A small worm gearbox sets a welding torch's angle. Its lid closes the grease space, supports one end of the wheel's shaft, and must lock that shaft once the angle is set.

Datum: the wheel's axis; u points toward the worm, n across; in mm.
- Case: u -19 to 33, n ±20.5, against one face.
- Slide body: a seat 48 wide, n ±24, against the other face.
- Shaft end: a steel drum 23.96 across, reaching 7.5 past the case's face. It must not touch the slide body. A 27 mm shoulder behind it runs against the lid.
- Through screws M3: u -14.5 and 11, n ±16. Dowels 3: (-8, -17.5) and (16, 17.5).
- Lock: an M5 x 16 wing screw and a brass pad, 4.1 across and 9 long. They press on the drum with 1,500 N and are reached from the +u edge.
- 1,200 a year.

The lid is a bearing, a spacer and a clamp at once, so it is a solid plate milled from 6061-T6.

It is 8 mm thick, which covers the 7.5 mm drum and keeps it 0.5 mm off the slide body. The bore is 24 mm, a close running fit. When the lock presses, the drum bears on the far side of the bore: 1,500 N on about 24 x 7 mm is 9 MPa, which aluminium takes at rest.

The plate is 48 mm wide, like the slide's seat. It runs from u = -20 to 35, past the case, to make room for the lock. From the far edge a 4.2 mm hole leads to the bore and guides the pad. Its outer 16 mm is threaded M5. With the pad on the drum, the screw has 14 mm of thread engaged. The hole lies in the middle of the thickness, which leaves 1.5 mm of metal on each side of the thread.

Four 3.4 mm holes pass the screws, and two reamed holes take the dowels.

The part in FreeCAD (millimetres):

```python
"""Worm lid."""

import FreeCAD as App
import Part
from FreeCAD import Vector

TIGHT = 0.02
CROSS_PAD_W = 48
PAD_EDGE = 0.8
LID_T = 8
LID_FRONT, LID_BACK = 20, 35
DRUM_D = 24
LOCK_L = 16
PAD_SCREWS = [(u, n) for u in (-14.5, 11) for n in (-16, 16)]
LID_DOWELS = [(-8, -17.5), (16, 17.5)]
PITCH = {2.5: 0.45, 3: 0.5, 4: 0.7, 5: 0.8, 6: 1, 8: 1.25, 10: 1.5}
CLEAR = {3: 3.4, 4: 4.5, 5: 5.5, 6: 6.6, 10: 10.5}
LEAD_IN = 0.3
NEG_X = Vector(-1, 0, 0)
Z = Vector(0, 0, 1)
NEG_Z = Vector(0, 0, -1)


def drill(part, spots, way, d, depth, lead_in=0):
    """Cuts like holes from their mouths, along the way into the metal."""
    for spot in spots:
        part = part.cut(Part.makeCylinder(d / 2, depth, spot, way))
        if lead_in:
            part = part.cut(Part.makeCone(d / 2 + lead_in, d / 2, lead_in, spot, way))
    return part


LOCK_MOUTH = [Vector(LID_BACK, 0, LID_T / 2)]

lid = Part.makeBox(LID_FRONT + LID_BACK, CROSS_PAD_W, LID_T, Vector(-LID_FRONT, -CROSS_PAD_W / 2, 0))
# the upright edges have their centres at half the height
lid = lid.makeFillet(1.5, [e for e in lid.Edges if abs(e.CenterOfMass.z - LID_T / 2) < 0.01])
lid = lid.makeChamfer(PAD_EDGE, [e for e in lid.Edges if abs(e.CenterOfMass.z - LID_T / 2) > 1])

lid = drill(lid, [Vector(0, 0, 0)], Z, DRUM_D, LID_T, LEAD_IN)
lid = drill(lid, [Vector(u, n, LID_T) for u, n in PAD_SCREWS], NEG_Z, CLEAR[3], LID_T)
lid = drill(lid, [Vector(u, n, LID_T) for u, n in LID_DOWELS], NEG_Z, 3 + TIGHT, LID_T, LEAD_IN)
lid = drill(lid, LOCK_MOUTH, NEG_X, 5 - PITCH[5], LID_BACK - DRUM_D / 2 + 1)
lid = drill(lid, LOCK_MOUTH, NEG_X, 5, LOCK_L, LEAD_IN)

result = lid
Part.show(result)
```
